When the lifting chains go slack, a spring must push a safety pawl into its rack. Design the pin between spring and pawl. It may wait years in welding dust before it moves, and then it has to move at once.

It slides in a bronze bush with a 20 mm bore. Take the pawl's resting face as datum: the bore starts 1 mm behind it and runs to 36 mm. The bush is closed 74 mm behind the face, and the spring, 18 mm across, needs 40 mm of that depth. At rest the pin's nose is level with the datum. It then follows the pawl for 9 mm, while the pawl's face tilts by 6.7 degrees. We build 60 machines a year.

Sticking is the risk here, so corrosion and fit come before strength. The pin is turned from 420 stainless, which won't rust into its bronze bush, and at 19.8 mm it has 0.2 mm of play in the bore for dust.

The bush leaves 74 − 40 = 34 mm for its length. After the 9 mm stroke, 24 mm is still guided, more than its diameter, so it won't cock and jam.

The nose narrows over 4 mm to a flat 6 mm across. This keeps the push near the axis, and the rim stays off the pawl's face as that tilts. The back is plain and square, and the whole end of the 18 mm spring bears on it.

With no groove or clip, the pin is turned and parted off in one chucking. The pawl in front keeps it in the bush.

CAD program (CadQuery, mm):

```python
"""Plunger."""

import cadquery as cq

PLUNGER_D = 20
PLUNGER_L = 34

PIVOT_PLAY = 0.2
PLUNGER_NOSE = [(3, 0), ((PLUNGER_D - PIVOT_PLAY) / 2, 4)]


def turned(profile):
    """Revolves (radius, z) points about Z."""
    return cq.Workplane("XZ").polyline(profile).close().revolve(360, (0, 0), (0, 1))


def make_plunger():
    return turned([(0, 0), *PLUNGER_NOSE, (PLUNGER_NOSE[1][0], PLUNGER_L), (0, PLUNGER_L)])


result = make_plunger()
```
